Our robot backs up to a dock and charges through two copper strips at 25.6 V and 10 A. Design the block that holds and insulates them. Heights are above the floor, depths from the steel bracket behind.

The strips are 76 x 14 x 5 mm with round ends, centred at 123 and 159 mm high, with their contact faces 31 mm out. Nothing else on your block may come within 2 mm of that contact plane. Each has two M4 terminal screws, 44 mm apart, in 8 mm brass spacers that we cut to length; the bracket is open behind them. The bracket has 5.5 mm holes at 138 mm high, 50 mm each side of centre.

The rear cover's opening is 150 mm wide at 100 high and 94 mm at 180. Its inner face is 31 mm out or more, and your block should close it from behind, above a plate at 105. The robot may push with 460 N. 200 a year, wiped with disinfectant.

The block must insulate, stay true to size and resist most disinfectants, so I take acetal. At this number it is milled from plate in one set-up, with the bracket's threads tapped from behind in a jig.

It is 28 mm thick, which stays 3 mm behind the cover. Each strip lies 2 mm deep in a pocket with 0.2 mm of play all round, and so stands 3 mm proud with its face at 31 mm. Bare plastic 22 mm wide separates the two poles. A push of 460 N spreads over the pocket floors and is harmless.

Plastic creeps under a tight screw, and a loose terminal gets hot at 10 A. The terminal screws therefore clamp through the brass spacers, which pass freely in 8.5 mm holes. Only the two M5 screws to the bracket hold in the acetal, in threads 17 mm deep.

The outline is a trapezoid, 154 mm wide at the foot and 100 mm at the top, which laps the cover's opening by about 4 mm.

The model, in CadQuery:

```python
"""Charging block. Insulates the two charging strips; their screws clamp through brass spacers, not through the plastic. z = 0 is its back, y the height over the floor."""

import cadquery as cq

SIDES = (-1, 1)  # left and right
BRACKET_Y = 330
BLOCK_Y, BLOCK_Z, BLOCK_HALF, BLOCK_SCREWS = 358, (106, 184), (77, 50), [(s * 50, 138) for s in SIDES]
STRIP, STRIP_Z, STRIP_SUNK, STRIP_SCREW = (76, 14, 5), (123, 159), 2, 22
SPACER_HOLE = 8.5
PITCH = {3: 0.5, 4: 0.7, 5: 0.8, 6: 1, 8: 1.25}
THREAD_DEPTH = 17


def holes(body, points, d, depth):
    """Round holes from the back."""
    return body.copyWorkplane(cq.Workplane("XY")).pushPoints(points).circle(d / 2).cutBlind(depth)


def tapped(body, points, d, depth):
    """Blind threads, drilled three pitches deeper."""
    body = holes(body, points, d, depth)
    return holes(body, points, round(d - PITCH[d], 1), depth + 3 * PITCH[d])


thick = BLOCK_Y - BRACKET_Y
body = (
    cq.Workplane("XY")
    .polyline([(s * half, z) for s in SIDES for half, z in list(zip(BLOCK_HALF, BLOCK_Z))[::s]])
    .close()
    .extrude(thick)
    .edges("|Z")
    .fillet(6)
    .copyWorkplane(cq.Workplane("XY", origin=(0, 0, thick)))
    .pushPoints([(0, z) for z in STRIP_Z])
    .slot2D(STRIP[0] + 0.4, STRIP[1] + 0.4)
    .cutBlind(-STRIP_SUNK)
)
body = holes(body, [(s * STRIP_SCREW, z) for s in SIDES for z in STRIP_Z], SPACER_HOLE, thick)
body = tapped(body, BLOCK_SCREWS, 5, THREAD_DEPTH)

result = body
```
